A crop-spraying drone carries its liquid under the body. Datum: body centre at ground level, y left, z up, mm.

- 40 L of crop chemicals, up to 50 kg, with 4 g at landing; slosh must be held down
- Hangs on two rails along y: lips 3 thick with tops at z 548 and inner edges at x ±272, webs at x ±304
- Ceiling at z 600; the body's side walls reach down to z 590
- Slides out towards −y once that side's stop, two struts and frame tube are off; foam-faced stops meet it at y ±223, x ±30, z 568 to 580
- Frame tubes at z 327: inner faces at x ±528 and y ±300
- Filled through a 32 hose outside the body's wall at y −231, below z 800
- Two G3/8 outlets face down at x ±80, y 0; their fittings hang 43 below the tank and must clear z 150
- A level switch, M16 × 1.5, warns near empty
- 60 a year

Chemicals and a closed, awkward shape at 60 a year point to HDPE, rotationally moulded in one piece with a 3 mm wall. The mould costs far less than one for blow moulding.

Grooves from z 505 to 548 let the tank hang on the lips, with 5 mm to each web for the moulding's scatter. Two bays, open to the top and the left, part the upper room into three chambers that join below and on the right. They drain and leave the mould by a 1.5° draft. 47 L fit to the brim.

The floor falls into a sump that ends at z 222, so the outlet fittings clear the ground by 179 mm. R40 where sump meets floor spreads the bending of a full load. Shallow ribs stiffen the flat walls.

The filler is a chute on the right, with a neck at z 632 cut open to 42 mm. Outlets and level switch get drilled holes for welded bosses.

The model, in CadQuery:

```python
"""Spray tank."""

import math
import cadquery as cq

TANK_X, TANK_Y, TANK_FROM, TANK_TO, TANK_WALL, TANK_ROUND = 307, 225, 305, 586, 3, 9  # 1 % of room on every side, for the moulding's scatter
HANGER_X, GROOVE_X, GROOVE_FROM, GROOVE_TO = 299, 266, 505, 548
BAY_FROM, BAY_TO, BAY_BACK, BAY_FLOOR, BAY_ROUND, BAY_DRAFT = 40, 238, -180, 385, 24, 1.5  # two bays in the top part three chambers against slosh
RIB_H, END_RIB, SIDE_RIB = 12, (34, 326, 490), (58, 403, 564)  # width, from and to
SUMP_TOP, SUMP_BOTTOM, SUMP_Z = (194, 94), (148, 48), 222
SUMP_ROUND = 40  # its corners, and its blend into the floor, which flexes there under a full load
OUTLET_X, OUTLET_BOSS = 80, (42, 20, 26)  # a welded boss: diameter, height, pilot
FILLER_AT, FILLER_W, FILLER_ROUND, NECK_Z = (115, -275), 96, 42, 632
FILLER_KNEE, FILLER_KNEE_R, FILLER_FOOT = 520, 90, 365  # from its knee it slopes down into the wall
NECK_D, NECK_CORE, NECK_PITCH, NECK_THREAD_Z = 60, 55, 6, 14  # S60 x 6 neck; its thread starts so far below the mouth
LEVEL_Z = 258
LEVEL_BOSS = (30, 12, 22)
SIDES = (1, -1)

OUTLET_SEATS = [cq.Plane(origin=(s * OUTLET_X, 0, SUMP_Z), xDir=(0, 1, 0), normal=(0, 0, -1)) for s in SIDES]
SUMP_SLOPE = (SUMP_TOP[1] - SUMP_BOTTOM[1]) / (TANK_FROM - SUMP_Z)
LEVEL_SEAT = cq.Plane(
    origin=(0, SUMP_BOTTOM[1] + SUMP_SLOPE * (LEVEL_Z - SUMP_Z), LEVEL_Z), xDir=(1, 0, 0), normal=(0, 1, -SUMP_SLOPE)
)


def mirrored(*points):
    """A closed outline from its right half."""
    return [*points, *((-x, y) for x, y in reversed(points))]


def cutter(seat, d, depth):
    """A hole from its seat down."""
    return cq.Workplane(seat).circle(d / 2).extrude(-depth)


def moved_out(points, by):
    """A polyline moved to its left, with mitred corners."""
    p = [cq.Vector(*v) for v in points]
    left = [cq.Vector(a.y - b.y, b.x - a.x).normalized() for a, b in zip(p, p[1:])]
    mitres = [left[0], *((a + b) * (1 / (1 + a.dot(b))) for a, b in zip(left, left[1:])), left[-1]]
    return [(v + m * by).toTuple()[:2] for v, m in zip(p, mitres)]


NECK_BORE = 42
CREASE_R = 3
RIDGE_ROOT, RIDGE_CREST, RIDGE_SUNK = 0.3, 0.08, 0.3  # half widths of a moulded thread, in pitches; how far it is sunk into its wall


def thread_ridge(root_d, crest_d, pitch):
    """One right-handed turn of a coarse moulded thread, from the x axis upward."""
    root, crest = root_d / 2, crest_d / 2
    sunk = root + math.copysign(RIDGE_SUNK, root - crest)
    flank = [(sunk, RIDGE_ROOT * pitch), (crest, RIDGE_CREST * pitch)]
    turn = cq.Workplane(obj=cq.Wire.makeHelix(pitch, pitch, root))
    return (
        cq.Workplane("XZ")
        .polyline([*flank, *((r, -z) for r, z in reversed(flank))])
        .close()
        .sweep(turn, isFrenet=True)
    )


def tank_filler(wall=0):
    """A round-nosed chute, level with the top, so that no pocket is left behind the neck."""
    nose = FILLER_AT[1] - FILLER_W / 2
    knee, foot = (nose, FILLER_KNEE), (-TANK_Y, FILLER_FOOT)
    end = tuple(f + (f - k) / 4 for f, k in zip(foot, knee))
    front = moved_out([(nose, TANK_TO - wall), knee, end], wall)
    half = FILLER_W / 2 - wall
    return (
        cq.Workplane("YZ", origin=(FILLER_AT[0] - half, 0, 0))
        .polyline([*front, (0, front[-1][1]), (0, TANK_TO - wall)])
        .close()
        .extrude(2 * half)
        .edges(cq.selectors.NearestToPointSelector((FILLER_AT[0], *front[1])))
        .fillet(FILLER_KNEE_R - wall)
        .edges()
        .filter(lambda e: e.Center().y < -TANK_Y and e.BoundingBox().zlen > 1)
        .fillet(FILLER_ROUND - wall)
    )


def tank_bay(side, wall=0):
    """A core of the mould's left half. It is open to the top and to the left, and its draft drains it."""
    length = TANK_Y - BAY_BACK + wall
    width, height = BAY_TO - BAY_FROM + 2 * wall, 2 * (TANK_TO - BAY_FLOOR + wall)
    draft = length * math.tan(math.radians(BAY_DRAFT))
    return (
        cq.Workplane()
        .wedge(width, length, height, draft, draft, width - draft, height - draft)
        .rotate((0, 0, 0), (0, 0, 1), 180)
        .translate((side * (BAY_FROM + BAY_TO) / 2, TANK_Y - length / 2, TANK_TO))
        .edges()
        .filter(lambda e: e.Center().y < TANK_Y - 1)
        .fillet(BAY_ROUND + wall)
    )


def tank_sump(wall=0):
    slopes = [moved_out([(0, SUMP_Z), (b, SUMP_Z), (t, TANK_FROM), (t, TANK_TO)], wall)[1:3] for t, b in zip(SUMP_TOP, SUMP_BOTTOM)]
    height = TANK_FROM + 2 * TANK_ROUND - SUMP_Z
    (x, out_x), (y, out_y) = [(2 * a[0], height * (b[0] - a[0]) / (b[1] - a[1])) for a, b in slopes]
    return (
        cq.Workplane()
        .wedge(x, height, y, -out_x, -out_y, x + out_x, y + out_y)
        .rotate((0, 0, 0), (1, 0, 0), 90)
        .translate((0, 0, SUMP_Z + wall + height / 2))
        .edges(">>Z[1]")
        .fillet(SUMP_ROUND - wall)
        .faces("<Z")
        .edges()
        .fillet(TANK_ROUND + 1 - wall)
    )


def creases(body, top=None):
    """The sharp edges of a form, other than the top of its neck."""
    solid = body.val()
    top = top or solid.BoundingBox().zmax
    sharp = []
    for edge in solid.Edges():
        middle = edge.positionAt(0.5)
        faces = edge.ancestors(solid, "Face").Faces()
        if len(faces) == 2 and middle.z < top - 1 and faces[0].normalAt(middle).dot(faces[1].normalAt(middle)) < 0.95:
            sharp.append(edge)
    return body.newObject(sharp)


def on_filler(edge):
    middle = edge.positionAt(0.5)
    return abs(middle.x - FILLER_AT[0]) < FILLER_W / 2 + 1 and TANK_FROM + TANK_ROUND < middle.z < TANK_TO - TANK_ROUND


def spray_tank_form(wall=0):
    """The outside of the spray tank, or the room in it: one moulding that holds 47 L to the brim."""
    r, side = TANK_ROUND - wall, TANK_Y - wall
    flank = [(0, TANK_FROM), (TANK_X, TANK_FROM), (TANK_X, GROOVE_FROM), (GROOVE_X, GROOVE_FROM), (GROOVE_X, GROOVE_TO), (HANGER_X, GROOVE_TO), (HANGER_X, TANK_TO),
        (0, TANK_TO)]
    form = (
        cq.Workplane("XZ", origin=(0, side, 0))
        .polyline(mirrored(*moved_out(flank, wall)[1:-1]))
        .close()
        .extrude(2 * side)
        .edges("|Y")
        .filter(lambda e: abs(e.Center().x) > GROOVE_X + 1)
        .fillet(r)
        .edges("|Y")
        .filter(lambda e: abs(e.Center().x) < GROOVE_X + 1)
        .fillet(TANK_ROUND - 2 + wall)
    )
    form = form.union(tank_filler(wall))
    form = creases(form).filter(on_filler).fillet(CREASE_R + wall)
    for s in SIDES:
        form = form.cut(tank_bay(s, wall))
    form = creases(form, NECK_Z).fillet(r - 1)

    for plane, outer, face, (width, low, high), both in (("YZ", ">X", TANK_X, END_RIB, True), ("XZ", "<Y", TANK_Y, SIDE_RIB, False)):
        outline = cq.Sketch().rect(width - 2 * wall, high - low - 2 * wall).vertices().fillet(TANK_ROUND + 5 - wall)
        rib = (
            cq.Workplane(plane)
            .workplane(offset=face - TANK_ROUND)
            .center(0, (low + high) / 2)
            .placeSketch(outline)
            .extrude(TANK_ROUND + RIB_H - wall)
            .faces(outer)
            .edges()
            .fillet(r - 1)
        )
        form = form.union(rib)
        if both:
            form = form.union(rib.mirror("YZ"))

    form = form.union(tank_sump(wall))
    form = creases(form, TANK_FROM + TANK_ROUND).fillet(SUMP_ROUND + wall)
    neck = (
        cq.Workplane(origin=(*FILLER_AT, NECK_Z - wall))
        .circle(NECK_CORE / 2 - wall)
        .extrude(-(NECK_Z - TANK_TO + TANK_ROUND))
    )
    form = creases(form.union(neck)).fillet(CREASE_R + wall)
    if not wall:
        ridge = thread_ridge(NECK_CORE, NECK_D, NECK_PITCH)
        form = form.union(ridge.translate((*FILLER_AT, NECK_Z - NECK_THREAD_Z)))
    return form


def hollowed(form, wall, mouth, bore):
    """What a rotational mould leaves of its form, with the neck cut open."""
    room = form(wall).faces(">Z").edges().fillet(2.2)  # powder gathers in the neck's corner
    return form().cut(room).cut(cutter(cq.Plane(origin=mouth), bore, wall + 1))


tank = hollowed(spray_tank_form, TANK_WALL, (*FILLER_AT, NECK_Z), NECK_BORE)
for seat in OUTLET_SEATS:
    tank = tank.cut(cutter(seat, OUTLET_BOSS[2], TANK_WALL + 1))
tank = tank.cut(cutter(LEVEL_SEAT, LEVEL_BOSS[2], TANK_WALL + 1))

result = tank
```
